A monitoring circuit board sits on the front of every battery module, and it needs protection from fingers and tools when the module's cover is off. The board is wired to the cells, which can stand at up to 934 V from the earthed steel round it. Measured from the board's centre and its front face: the board is 140 × 140 and 1.6 thick, and its back is 5 mm off the steel plate behind it. Four ears, 16 wide, reach out to y = ±89.5 and have M4 screw holes at x = ±52.5, y = ±82.5. Those screws may hold your part too.

Two data plugs go in from the front at x = 31, y = ±59.5, and each needs an opening of 32 × 17. They stand 17.5 mm above the board, and the fitter has to press their latches by hand. In one module a snap-in end plug takes the place of a data plug. Indoor use, 32,000 pieces a year.

A shallow steel box over the board is enough. It is 148 mm square outside, in 1 mm DC01, which leaves 3 mm round the board's edges. The height is 11 mm: the plugs then stand 6.5 mm out of it, so their latches can be pressed without taking the hood off.

All four walls reach 5 mm past the board's front face and so hide its edges; 1.6 mm is left to the plate. From the upper and lower walls four tabs, 16 mm wide, fold outward and lie flat on the ears. The board's own four screws pass through them, so the hood needs no fasteners of its own. Two windows of 32 × 17 mm let the plugs in.

If the upper and lower walls stopped 3 mm above the board, clear of the ears, a blade up to 3 mm thick would slide in over the live board, and one up to 5 mm behind it. So these walls are broken only by a notch 18 mm wide at each tab, most of which the ear and its seat fill. The tabs are no wider than the ears for the same reason: with 20 mm tabs the notch would leave 3 mm open beside each ear, enough for a small screwdriver, and now it leaves 1 mm. Behind the ear it is less tight: the seat is round and narrower than the notch, and a 3 mm screwdriver held aslant and flat over the plate still gets in beside it, behind the live board. That gap is still to be closed.

At this volume a blanking die with press bends is the cheap way, and every fold is a straight one. Powder coating finishes it, but a ring 10 mm across round each screw hole is masked on the tab's upper side: the hood can be touched, and only through bare steel under their heads do the screws earth it to the plate.

The part in CadQuery (millimetres):

```python
"""Board hood."""

import cadquery as cq

SIDES = (-1, 1)
CLEAR = {3: 3.4, 4: 4.5, 5: 5.5, 6: 6.6, 8: 9}  # clearance holes, ISO 273 medium
BOARD_LIFT = 5
BOARD_SCREWS = (105, 165)
HOOD_S, HOOD_H, HOOD_T, HOOD_TAB = 148, 11, 1, 16  # the data plugs and their latches stand 6.5 out of it; a tab is as wide as its ear
PORT_X, PORT_PITCH, PORT_WINDOW = 31, 119, (32, 17)

t = HOOD_T
flat = HOOD_S - 4 * t
corner = 1.5


def block(width, bottom, top, r):
    """A block along y with its two upper long edges rounded."""
    return (
        cq.Workplane("XY", origin=(0, 0, bottom))
        .box(width, flat, top - bottom, centered=(True, True, False))
        .edges("|Y and >Z")
        .fillet(r)
    )


def channel(tabs=()):
    """The top sheet with a flange bent down past the board on both x sides, notched for a tab at each y in tabs."""
    sheet = block(HOOD_S, -BOARD_LIFT, HOOD_H, 2 * t).cut(block(HOOD_S - 2 * t, -BOARD_LIFT, HOOD_H - t, t))
    for y in tabs:
        notch = cq.Workplane("XY", origin=(0, y, -BOARD_LIFT)).box(
            HOOD_S, HOOD_TAB + 2 * t, BOARD_LIFT + 3 * t, centered=(True, True, False)
        )
        sheet = sheet.cut(notch)
    return sheet.edges("|X and <Z").fillet(corner)


tabs = [side * BOARD_SCREWS[0] / 2 for side in SIDES]
hood = channel().union(channel(tabs).rotate((0, 0, 0), (0, 0, 1), 90))

# screw tab, bent outwards from the flange
wall = HOOD_S / 2
tip = BOARD_SCREWS[1] / 2 + 7
tab = (
    cq.Workplane("YZ")
    .moveTo(wall - t, HOOD_H / 2)
    .lineTo(wall - t, 2 * t)
    .tangentArcPoint((wall + t, 0), relative=False)
    .lineTo(tip, 0)
    .lineTo(tip, t)
    .lineTo(wall + t, t)
    .tangentArcPoint((wall, 2 * t), relative=False)
    .lineTo(wall, HOOD_H / 2)
    .close()
    .extrude(HOOD_TAB / 2, both=True)
    .edges("|Z and >Y")
    .fillet(corner)
)
for side in SIDES:
    placed = tab.translate((side * BOARD_SCREWS[0] / 2, 0, 0))
    hood = hood.union(placed).union(placed.mirror("XZ"))

# the screws earth the hood: a ring 10 across round each hole is masked from the powder coat
holes = cq.Workplane("XY").rarray(*BOARD_SCREWS, 2, 2).circle(CLEAR[4] / 2).extrude(t)

# windows for the two data plugs
windows = (
    cq.Workplane("XY", origin=(0, 0, HOOD_H))
    .pushPoints([(PORT_X, s * PORT_PITCH / 2) for s in SIDES])
    .rect(*PORT_WINDOW)
    .extrude(-t)
    .edges("|Z")
    .fillet(2)
)

result = hood.cut(holes).cut(windows)
```
